- A quadcopter of 250 g sets down on four of these, indoors, on floors and tables.
- Each sticks under a flat ring: inner radius 26.5 mm, outer radius 31 mm.
- A screw head 3.5 mm across and 1.2 mm high stands under the same ring, at radius 29 mm. It must not touch the floor.
- The pad's middle lies 29 degrees round the ring from that screw.
- A propeller is taken out through the ring's bore, so nothing may reach inside it.
- 400 a year, plus spares, since they wear.

Self-adhesive foam softens the landing and needs no fixing. At 2 mm thick it holds the screw head 0.8 mm off the floor before it gives. The craft's weight is 2.45 / 4 = 0.61 N a pad, which on about 59 mm² is only 10 kPa, so it hardly sinks when standing.

The pad follows the ring: 3 mm wide on a 28.25 mm radius, so it runs from 26.75 to 29.75 mm and stays on the band with 0.25 mm to the bore. It spans 35 degrees between the centres of its round ends. That keeps it clear of the screw head, and the ends have no corners to peel. A laser cuts it from sheet without a tool.

The model, in build123d:

```python
"""Landing pad."""

from build123d import *

FOOT_T = 2  # landing pads
FOOT_R = 28.25
FOOT_W = 3
FOOT_ARC = 35


def landing_pad_sketch():
    """Origin on the ring's axis."""
    with BuildLine() as middle:
        CenterArc((0, 0), FOOT_R, -FOOT_ARC / 2, FOOT_ARC)
    with BuildSketch() as pad:
        SlotArc(middle.line.edge(), FOOT_W)
    return pad.sketch


outline = landing_pad_sketch()
with BuildPart() as pad:
    extrude(outline, amount=FOOT_T, dir=(0, 0, 1))

result = pad.part
```
